Two 3 mm aluminium plates form a drone's landing leg. Halfway down, their inner faces run parallel, 10 mm apart, and one M3 bolt passes through both. Design the piece that keeps them at that distance when the bolt is tightened.

The bolt holes are 3.4 mm, in a band of plate 11.7 mm wide between two windows, so stay inside that. Allow for 1.5 kN of bolt pull, plus knocks from landings. It is threaded onto the bolt before the second plate goes on. It flies, so keep it light. Outdoor use in dry weather, 60 a year.

This is a short column round a bolt: a plain ring turned from 6061 bar and anodised, 10 mm long to match the gap.

The 3.2 mm bore slides over the M3 bolt and keeps the ring within 0.1 mm of centre, so it covers the plates' 3.4 mm holes evenly. The outside is 6 mm, well inside the 11.7 mm band. Both outer edges have a 0.3 mm chamfer, which leaves an end face of 5.4 mm outside diameter. Its area is π/4 × (5.4² − 3.2²) = 14.9 mm², so 1.5 kN gives about 100 MPa, against a yield near 275 MPa. The bearing area in the plate is slightly less, because of the larger hole, and still safe.

The part in CadQuery (millimetres):

```python
"""Leg spacer."""

import cadquery as cq

BREAK = 0.3  # chamfer on both outer edges
LEG_SPACER_L, SPACER_D, SPACER_BORE = 10, 6, 3.2

result = (
    cq.Workplane("XY")
    .circle(SPACER_D / 2)
    .extrude(LEG_SPACER_L)
    .faces("<Z or >Z")
    .edges()
    .chamfer(BREAK)
    .cut(cq.Workplane("XY").circle(SPACER_BORE / 2).extrude(LEG_SPACER_L))
)
```
